A flat cover closes the gear opening of a robot's wrist. It is taken off now and then to renew the grease, and the arm is sprayed with water and detergent. The joint under the cover needs a seal.

1. The housing's face is an ellipse with half axes of 83.5 and 70 mm, cut off straight 66 mm from its centre along the long axis.
2. The opening in it has half axes of 71 and 57.5 mm and is cut off at 53.5 mm.
3. Eleven M4 screws: ten evenly spaced on an ellipse of 76 x 62.5 mm half axes, from end to end of a line 58.5 mm from the centre, and one in the middle of that line.
4. The cover is 3 mm thick and the screws are 8 mm long; at least 4 mm must stay in the thread.
5. Ten a year.

Both faces are flat, so a sheet gasket seals them without a groove in the housing. It follows the face outside and the opening inside, which gives a 12.5 mm band along the axes, with nothing hanging into the gears.

Nitrile rubber suits the grease. The sheet is 1 mm thick and is squeezed to 0.8, or by 20%. That leaves 8 − 3 − 0.8 = 4.2 mm of screw in the thread; a 2 mm sheet squeezed as much would leave 3.4.

The holes are 4.5 mm, so the screws pass freely. They keep about 2.7 mm of rubber on the grease side and 5 mm outside. For ten pieces a year a cutting die wouldn't pay, so the laser cuts outline, opening and holes in one go.

CAD program (build123d, mm):

```python
"""Wrist housing gasket."""

import math
from collections import namedtuple
from functools import cache
from build123d import *

SHOULDER_HEIGHT = 458
SHOULDER_OFFSET, ELBOW_OFFSET, WRIST_OFFSET = 335, 265, 138
INPUT_HEIGHT = 106
REAM_RUN = 0.6
PITCH = {3: 0.5, 4: 0.7, 5: 0.8, 6: 1, 8: 1.25, 12: 1.75, 16: 1.5, 18: 1, 20: 1, 28: 1, 38: 1, 48: 1}
CLEAR = {3: 3.4, 4: 4.5, 5: 5.5, 6: 6.6, 8: 9}
Stack = namedtuple("Stack", "name start r1 seam r2 gap r3 face disc seat web")
STACKS = {
    1: Stack("Base", 102, 131, 164, 135, 200, 139, 216, 8, 132, 5),
    2: Stack("Shoulder", 128, 124, 182, 129, 218, 136, 236, 10, 150, 5),
    3: Stack("Elbow", 77, 95, 130, 103, 167, 103, 186, 11, 109, 5),
    4: Stack("Forearm", 94, 69, 136, 75, 146, 52, 157, 0, 110, 4),
    5: Stack("Wrist", 44, 70, 68, 74, 81, 80, 104, 8, 52, 4),
    6: Stack("Tool", 131, 53, 143, 53, 159, 55, 173, 8, 135, 4),
}
Corner = namedtuple("Corner", "name radius reach flat angle lid neck stem throat screw long lip inset arc chord")
CORNERS = {
    1: Corner("Shoulder housing", STACKS[2].r1, STACKS[2].start, 116, 44, 17, 110, SHOULDER_HEIGHT - INPUT_HEIGHT - STACKS[1].face, 104, 5, 10, 11.5, 9.5, 19, 3),
    2: Corner("Upper arm corner", 60, 70, 61, 45, 13, 56, SHOULDER_OFFSET - STACKS[2].face, 50.5, 4, 8, 9, 7.5, 11, 1),
    3: Corner("Elbow housing", STACKS[3].r1, STACKS[3].start, 66, 40, 10, 60, 106, 50.5, 4, 8, 9, 7.5, 13, 2),
    4: Corner("Forearm corner", STACKS[4].r1, STACKS[4].start, 68, 45, 10, 65, ELBOW_OFFSET - STACKS[3].face, 59, 4, 8, 9, 7.5, 11, 1),
    5: Corner("Wrist housing", STACKS[5].r1, STACKS[5].start, 55, 33, 16, 37, 78, 29.4, 4, 8, 9, 7.5, 10, 1),
    6: Corner("Tool corner", 30, 30, 30, 45, 10, 26, WRIST_OFFSET - STACKS[5].face, 20.3, 3, 8, 0, 4.5, 6, 0),
}
RIM = 5
GASKET = 1


def broken(corners):
    """An outline whose corners (a, b, size) are chamfered by that size."""
    points = []
    for before, corner, after in zip([corners[-1], *corners], corners, [*corners[1:], corners[0]]):
        if len(corner) == 2:
            points.append(corner)
            continue
        for other in (before, after):
            share = corner[2] / math.dist(corner[:2], other[:2])
            points.append(tuple(c + (o - c) * share for c, o in zip(corner[:2], other)))
    return points


def sketch_of(corners, plane=Plane.XZ):
    with BuildSketch(plane) as outline:
        Polygon(*broken(corners), align=None)
    return outline.sketch


def ring(inner, outer, low, high, edge=0):
    """The half section of a plain ring."""
    corners = [(inner, low), (outer, low), (outer, high), (inner, high)]
    return [(*c, edge) if edge and c[0] else c for c in corners]


def top(z):
    return Plane.XY.offset(z)


Holes = namedtuple("Holes", "face at kind d depth head sunk", defaults=(0, 0))


def reamer_drill(d):
    return round(d - 0.22, 1)


def drilled_depth(holes):
    return holes.depth + 2.5 * PITCH[holes.d] if holes.kind == "tap" else holes.depth


def hole_section(holes):
    r, deep = holes.d / 2, -holes.depth
    if holes.kind == "tap":
        core, bottom = r - PITCH[holes.d] / 2, -drilled_depth(holes)
        return [(0, 0), (r, 0), (r, deep), (core, deep), (core, bottom), (0, bottom - core * math.tan(math.radians(20)))]
    if holes.kind == "ream blind":
        core = reamer_drill(holes.d) / 2
        return [(0, 0), (r, 0), (r, deep), (core, deep), (core, deep - REAM_RUN), (0, deep - REAM_RUN)]
    if holes.sunk:
        return [(0, 0), (holes.head / 2, 0), (holes.head / 2, -holes.sunk), (r, -holes.sunk), (r, deep), (0, deep)]
    if holes.head:
        return [(0, 0), (holes.head / 2, 0), (r, r - holes.head / 2), (r, deep), (0, deep)]
    return ring(0, r, deep, 0)


def drill(patterns):
    """Cuts the patterns into the part that is being built."""
    for holes in patterns:
        tool = revolve(sketch_of(hole_section(holes)), Axis.Z, mode=Mode.PRIVATE)
        add([holes.face.location * Pos(x, y) * tool for x, y in holes.at], mode=Mode.SUBTRACT)


def cover_sizes(number, inset):
    """The two half axes of the housing's face, and how far from its centre it is cut off straight, each less the inset."""
    corner = CORNERS[number]
    sin, cos = math.sin(math.radians(corner.angle)), math.cos(math.radians(corner.angle))
    return corner.radius / cos - inset, corner.radius - inset, (corner.flat - corner.lid / cos) / sin - inset


def cover_sketch(number, inset=0, plane=Plane.XY):
    long, wide, chord = cover_sizes(number, inset)
    with BuildSketch(plane) as outline:
        Ellipse(long, wide)
        with Locations((chord, 0)):
            Rectangle(long, 2 * wide, align=(Align.MIN, Align.CENTER), mode=Mode.SUBTRACT)
    return outline.sketch


@cache
def cover_screws(number):
    corner = CORNERS[number]
    long, wide, chord = cover_sizes(number, corner.inset)
    end = math.degrees(math.acos(chord / long))
    arc = Edge.make_ellipse(long, wide, start_angle=end, end_angle=360 - end)
    points = [arc.position_at(k / (corner.arc - 1)) for k in range(corner.arc)]
    return [(p.X, p.Y) for p in points] + [(chord, points[0].Y * (1 - 2 * (k + 1) / (corner.chord + 1))) for k in range(corner.chord)]


def cover_holes(number, thick):
    return Holes(top(thick), cover_screws(number), "drill", CLEAR[CORNERS[number].screw], thick)


number = 5

with BuildPart() as gasket:
    extrude(cover_sketch(number), GASKET)
    extrude(cover_sketch(number, CORNERS[number].inset + RIM), GASKET, mode=Mode.SUBTRACT)
    drill([cover_holes(number, GASKET)])

result = gasket.part
```
